Patients sit on this chair for long sessions of arm therapy, one after another. The part is the outer skin of the seat cushion.

- It encloses a stack of foam, board and bottom panel, 452 mm deep, 442 mm wide and 62 mm high.
- The stack's corners have radii of 34 mm at the front and 19 mm at the rear; its top edge is rounded to 12 mm.
- The bottom panel lies inside the cover's lower edge and is sewn to it.
- The foam is glued to it from inside.
- A sitter of 100 kg slides on and off over the front edge.
- Wiped with disinfectant every day; dirt must find no place to collect on top.
- Yearly need: 200.

Daily disinfecting decides this part. A seam across the top or round its edge would hold dirt, and it would take the wear where patients slide off. So the cover is one piece of 1 mm leathercloth with a knitted stretch backing, warmed and stretched over a block of the cushion's shape until the top, the rounded edge and the sides are a single skin.

At that thickness it measures 454 x 444 x 63 mm outside, and the foam's 12 mm edge becomes 13 mm. The corners, 35 mm at the front and 20 mm at the rear, ease the draw but don't prevent folds by themselves: at a rear corner's lower edge, about 120 mm of flat cloth would have to gather into an arc of 31 mm. A frame therefore grips the warm cloth all round, so that it stretches down the corners instead of gathering. It thins there, so the corners of a first cover are checked for folds and thickness before the rest are made. The sides run down past the board and end level with the underside of the panel. The only seam is therefore at the bottom, out of sight and away from the sitter. A block is cheap enough for a few hundred covers.

The part in CadQuery (millimetres):

```python
"""Seat cover."""

import cadquery as cq

SEAT_FRONT, SEAT_L, SEAT_W, SEAT_H, SEAT_R = -400, 454, 444, 63, 35
SEAT_REAR_R = 20
HIDE_T = 1
PAD_R = 12


def cushion_block(start, inset=HIDE_T):
    """The padded shape from a height upward, inside the cover or (inset 0) over it."""
    return (
        cq.Workplane("XY", origin=(SEAT_FRONT + inset, 0, start))
        .box(
            SEAT_L - 2 * inset,
            SEAT_W - 2 * inset,
            SEAT_H - inset - start,
            centered=(False, True, False),
        )
        .edges("|Z").edges("<X").fillet(SEAT_R - inset)
        .edges("|Z").edges(">X").fillet(SEAT_REAR_R - inset)
        .faces(">Z").edges().fillet(PAD_R + HIDE_T - inset)
    )


cover = cushion_block(0, 0).cut(cushion_block(-1))

result = cover
```
